Water for a fire jet runs through this straight tube, from a tilting elbow to the nozzle.
- Datum: the elbow's shoulder, z = 0. The nozzle's shoulder is at z 135.
- Elbow and nozzle are brass, each with a G1 male end 18 long. Next to each shoulder is a groove 3.6 wide and 29.4 across with an O-ring 29 x 2.5.
- A flow straightener lies behind the nozzle's end: a ring 30.1 across from z 117 to 101, then a step 27.8 across to z 95. The tube must stop the ring from moving back.
- A sensor clamp of 38.05 bore grips the last 18 before the nozzle's shoulder.
- 5 L/s, 0.8 MPa in use, 1.2 MPa at test. The tube is in plain view.
- 2,500 a year.

The clamp fixes the outside at 38, and both ends need the same thread, so drawn brass tube is nearly the part already. I bore and thread its ends and polish it. Brass also matches the elbow and nozzle, so the wet threads don't corrode each other; in aluminium the tube would be lighter, but they would.

The bore is 28. Each end has a smooth 33.5 land for the O-ring, the G1 thread to 18.5 deep, and a 3.5 relief where the tool runs out.

The O-ring stands 29.4 + 2 x 2.5 = 34.4 across in its groove. A plain 0.3 chamfer at the mouth would open to 34.1 and miss the ring by 0.3, so the edge could cut it as the end is screwed in. Both chamfers therefore open to 34.6 across and run 1 deep, and the edge where they meet the land is rounded to 0.4. That leaves 2.5 of the land.

Behind the front thread a 30.3 bore continues to 34 deep and ends in a step down to 28. That step, at z 101, holds the straightener's ring. At the root the same bore ends at 24.

Behind the chamfers the thinnest wall is 2.25, at the O-ring lands and reliefs. At 1.2 MPa the hoop stress there is 1.2 x 33.5 / (2 x 2.25) = 9 MPa. The tube weighs about half a kilo.

The model, in CadQuery:

```python
"""Barrel."""

import cadquery as cq

BARREL_D = 38
BARREL_BORE = 28
NECK_S = 73
JOINT_S = 208
VANE_L = 22
VANE_STEP = 6
G1_D = 33.25
G1_CORE = 30.3
G1_L = 18
G1_GROOVE = 3.6
G1_SEAL_D = 33.5
G1_LEAD_D = 34.6  # wider than the O-ring, which stands 34.4 across in its groove
G1_LEAD_L = 1
G1_LEAD_R = 0.4


def outline(points, plane="XZ"):
    """A closed figure through the points; on XZ they are (radius, height) of a turned piece."""
    return cq.Workplane(plane).polyline(points).close()


BARREL_L = JOINT_S - NECK_S
G1_THREAD_L, G1_RELIEF = G1_L + 0.5, 3.5


def g1_port(end, way, depth):
    """A G1 female end as (radius, height), from the mouth: lead-in, seal land, thread, relief, and a seat to that depth."""
    steps = [(G1_LEAD_D / 2, 0), (G1_SEAL_D / 2, G1_LEAD_L), (G1_SEAL_D / 2, G1_GROOVE), (G1_D / 2, G1_GROOVE), (G1_D / 2, G1_THREAD_L), (G1_SEAL_D / 2, G1_THREAD_L),
             (G1_SEAL_D / 2, G1_THREAD_L + G1_RELIEF), (G1_CORE / 2, G1_THREAD_L + G1_RELIEF), (G1_CORE / 2, depth), (BARREL_BORE / 2, depth)]
    return [(r, end + way * t) for r, t in steps]


PORT_DEPTHS = (G1_L + 6, G1_L + VANE_L - VANE_STEP)


def make_barrel():
    """z = 0 is its root."""
    r = BARREL_D / 2
    profile = [(r - 0.6, 0), (r, 0.6), (r, BARREL_L - 0.3), (r - 0.3, BARREL_L)] + g1_port(BARREL_L, -1, PORT_DEPTHS[1]) + g1_port(0, 1, PORT_DEPTHS[0])[::-1]
    return (
        outline(profile)
        .revolve(360, (0, 0, 0), (0, 1, 0))
        .edges("%CIRCLE")
        .filter(lambda e: abs(e.radius() - G1_SEAL_D / 2) < 0.01
                and min(e.Center().z, BARREL_L - e.Center().z) < G1_LEAD_L + 0.01)
        .fillet(G1_LEAD_R)  # the O-rings slide over these edges
    )


result = make_barrel()
```
